- Carries the tyre of a toy-sized robot car and turns with the gearmotor's shaft. It should look like a car wheel.
- Shaft: 5.4 mm diameter, 3.7 mm across two flats, flats 8 mm long to its end. Datum: where the flats begin, z outboard.
- A pupil pushes the wheel on and pulls it off by hand, without tools.
- The gearbox face is at z = -0.9. A boss on it reaches z = 1.1 at 9 to 13 mm from the axis, and screw heads reach z = 1.5 at 20 to 25 mm.
- Rubber tyre, centred at z = 17. At rest its two beads have a 44.8 mm bore, are 1.8 mm wide and stand 22.6 mm apart over their outer faces. Outside them its edges have a 49.8 mm bore and end 25 mm apart.
- Load: 6.4 N on the tyre, 0.08 N m at stall.
- Yearly need: 40,000.

A shaped wheel at 40,000 a year justifies a mould, and ABS is tough enough to be pushed on and off.

The socket is 0.05 mm larger than the shaft, and its flats take the drive: 80 N mm over a 2.6 mm arm is 31 N, about 9 MPa at the edges if only the 3.5 mm without draft bears. Grip comes from a ramped rib on each flat, together 0.12 mm tight. The force, estimated at 40 N, needs a test.

The barrel is 46 mm and the lips 51 mm, so the tyre stays stretched by 2.7% and 2.4%. Low ribs on the barrel hold its beads against the lips. This seat is an undercut, so two slides form it.

Only the slim hub reaches z = 0. The barrel starts at z = 4.5, clear of the screw heads. Five 1.8 mm thick spokes join hub and barrel, each stiffened behind by a thin rib, which avoids thick sections that would sink. Hub and barrel bore have draft. The dish, cap and small wheel nuts are for looks.

CAD program (build123d, mm):

```python
"""Rim."""

from math import radians, tan
from build123d import *

DRAFT, BORE_DRAFT, LEAD_IN, EDGE_BREAK = 1, 0.6, 0.3, 0.4
TYRE_W = 26
HUB_PROUD = 4
WHEEL_MID = HUB_PROUD + TYRE_W / 2
RIM_D, RIM_W, LIP_T, LIP_LEAN, BARREL_D, BARREL_BORE, LIP_BORE = 51, 25, 1.2, 0.15, 46, 42.6, 45.4
RIM_BACK, RIM_FACE = WHEEL_MID - RIM_W / 2, WHEEL_MID + RIM_W / 2
BEAD_W = 1.8
BEAD_RIB = 1.0
SPOKES, SPOKE_ROOT_W, SPOKE_TIP_W, SPOKE_T, SPOKE_DROP, SPOKE_BLEND = 5, 8.4, 5.2, 1.8, 2.6, 6
WINDOW_D, LIP_R, DISH_D, DISH_DEPTH, DISH_LEAN, CAP_D = 40, 1, 16, 2.6, 0.3, 8.5
WHEEL_NUT_D, WHEEL_NUT_H, WHEEL_NUT_PCD = 1.8, 1.2, 12.4
HUB_D, RIB_T, RIB_HUB_H, RIB_RIM_H = 9.4, 1.1, 7, 5  # hub and the ribs behind the spokes
SOCKET_DEPTH, SOCKET_MOUTH, SOCKET_PLAY, SOCKET_CORE = 8.5, 4.5, 0.05, (5.2, 3.4)  # socket for the TT output shaft, whose flats drive it
CRUSH_RIB_D, CRUSH, CRUSH_RAMP = 0.8, 0.12, 2  # only a rib on each flat grips, so the wheel goes on and comes off with about 40 N
SHAFT_D = 5.4
SHAFT_AF = 3.7
FROM_FOOT = (Align.CENTER, Align.CENTER, Align.MIN)
FROM_LEFT = (Align.MIN, Align.CENTER)


def double_d(d, across, plane=Plane.XY):
    """A circle with two flats, which face along y."""
    with BuildSketch(plane) as outline:
        Circle(d / 2)
        Rectangle(2 * d, across, mode=Mode.INTERSECT)
    return outline.sketch


SPOKE_END = RIM_FACE - SPOKE_DROP
DISH_FLOOR = RIM_FACE - DISH_DEPTH

slope, bore, lip = tan(radians(DRAFT)), BARREL_BORE / 2, RIM_W / 2 - LIP_T
under = DISH_FLOOR - SPOKE_T
reach = bore + 0.5
with BuildPart() as rim:
    # hub, dished nave with its cap, and the dome from which the spokes are cut
    with BuildSketch(Plane.XZ):
        with BuildLine():
            Polyline((DISH_D / 2 + SPOKE_T, RIM_FACE - SPOKE_T), (DISH_D / 2 + SPOKE_T - DISH_LEAN, under), (HUB_D / 2 + slope * under, under), (HUB_D / 2, EDGE_BREAK), (HUB_D / 2 - EDGE_BREAK, 0), (0, 0),
                     (0, RIM_FACE), (CAP_D / 2 - EDGE_BREAK, RIM_FACE), (CAP_D / 2, RIM_FACE - EDGE_BREAK), (CAP_D / 2 + DISH_LEAN / 3, DISH_FLOOR),
                     (DISH_D / 2 - DISH_LEAN, DISH_FLOOR), (DISH_D / 2, RIM_FACE), (DISH_D / 2 + SPOKE_T, RIM_FACE))
            for drop in (0, SPOKE_T):
                TangentArc((DISH_D / 2 + SPOKE_T, RIM_FACE - drop), (reach, SPOKE_END - drop), tangent=(1, 0))
            Line((reach, SPOKE_END), (reach, SPOKE_END - SPOKE_T))
        make_face()
    revolve(axis=Axis.Z)
    # five windows leave the spokes, and a ledge inside the barrel
    with BuildSketch() as windows:
        Circle(WINDOW_D / 2)
        taper = (SPOKE_ROOT_W - SPOKE_TIP_W) / (WINDOW_D - DISH_D)
        with PolarLocations(0, SPOKES):
            Polygon(*[(x, side * (SPOKE_ROOT_W / 2 - taper * (x - DISH_D / 2))) for x, side in ((0, -1), (reach, -1), (reach, 1), (0, 1))], align=None, mode=Mode.SUBTRACT)
        fillet(windows.vertices().filter_by(lambda v: Vector(v).length < DISH_D / 2), SPOKE_BLEND)
    extrude(amount=RIM_FACE, mode=Mode.SUBTRACT)
    # barrel with its lips and bead ribs
    with BuildSketch(Plane.XZ) as barrel:
        seat = [(RIM_D / 2, RIM_W / 2 - EDGE_BREAK), (RIM_D / 2, lip + LIP_LEAN), (BARREL_D / 2, lip), (BARREL_D / 2, lip - BEAD_W), (BARREL_D / 2 + BEAD_RIB, lip - BEAD_W - 0.2),
                (BARREL_D / 2 + BEAD_RIB, lip - BEAD_W - 1.2), (BARREL_D / 2, lip - BEAD_W - 1.4)]
        Polygon((bore, SPOKE_END + 0.4), (bore, under - 0.2), (bore + tan(radians(BORE_DRAFT)) * (under - RIM_BACK), RIM_BACK + LIP_T), (LIP_BORE / 2, RIM_BACK), (RIM_D / 2 - EDGE_BREAK, RIM_BACK),
                *[(r, WHEEL_MID - z) for r, z in seat], *[(r, WHEEL_MID + z) for r, z in seat[::-1]],
                (RIM_D / 2 - EDGE_BREAK, RIM_FACE), (LIP_BORE / 2, RIM_FACE), (LIP_BORE / 2 - 0.6, RIM_FACE - LIP_T), (bore + 0.1, RIM_FACE - LIP_T - 0.3), align=None)
        fillet(barrel.vertices().filter_by(lambda v: abs(v.X - LIP_BORE / 2) < 0.01), LIP_R)
    revolve(axis=Axis.Z)
    # a rib behind each spoke
    with BuildPart(mode=Mode.PRIVATE) as rib:
        with BuildSketch(Plane.XY.offset(RIM_FACE - SPOKE_T / 2)):
            with Locations((HUB_D / 2 - 1, 0)):
                Rectangle(reach + 1.5 - HUB_D / 2, RIB_T + 0.2, align=FROM_LEFT)
        extrude(amount=-RIB_HUB_H - 2 * DISH_DEPTH, taper=DRAFT / 2)
        with BuildSketch(Plane.XZ):
            Polygon((0, under - RIB_HUB_H), (reach + 1, under - RIB_RIM_H), (reach + 1, SPOKE_END - SPOKE_T / 2), ((DISH_D / 2 + reach) / 2, RIM_FACE - SPOKE_T + 0.2), (DISH_D / 2 + SPOKE_T / 2, RIM_FACE - SPOKE_T + 0.2),
                    (DISH_D / 2 + SPOKE_T / 2, under + SPOKE_T / 2), (0, under + SPOKE_T / 2), align=None)
        extrude(amount=RIB_T, both=True, mode=Mode.INTERSECT)
    with PolarLocations(0, SPOKES):
        add(rib.part)
    # five mock wheel nuts in the dish
    with Locations((0, 0, DISH_FLOOR)), PolarLocations(WHEEL_NUT_PCD / 2, SPOKES):
        Cone(WHEEL_NUT_D / 2, WHEEL_NUT_D / 2 - 0.2, WHEEL_NUT_H, align=FROM_FOOT)
    # socket with its lead-in and crush ribs, cored on up to the cap
    socket, flare = (SHAFT_D + SOCKET_PLAY, SHAFT_AF + SOCKET_PLAY), 2 * SOCKET_MOUTH * tan(radians(BORE_DRAFT))
    extrude(double_d(*[size + flare for size in socket]), amount=SOCKET_MOUTH, taper=BORE_DRAFT, mode=Mode.SUBTRACT)
    extrude(double_d(*socket, Plane.XY.offset(SOCKET_MOUTH)), amount=SOCKET_DEPTH - SOCKET_MOUTH, mode=Mode.SUBTRACT)
    chamfer(rim.faces().sort_by(Axis.Z)[0].inner_wires()[0].edges(), LEAD_IN)
    with Locations((0, 0, LEAD_IN + CRUSH_RAMP)), GridLocations(0, SHAFT_AF - CRUSH + CRUSH_RIB_D, 1, 2):
        Cylinder(CRUSH_RIB_D / 2, SOCKET_DEPTH, align=FROM_FOOT)
        Cone(CRUSH_RIB_D / 4, CRUSH_RIB_D / 2, CRUSH_RAMP, align=(Align.CENTER, Align.CENTER, Align.MAX))
    extrude(double_d(*SOCKET_CORE, Plane.XY.offset(SOCKET_DEPTH)), amount=RIM_FACE - SPOKE_T - SOCKET_DEPTH, taper=BORE_DRAFT, mode=Mode.SUBTRACT)

result = rim.part
```
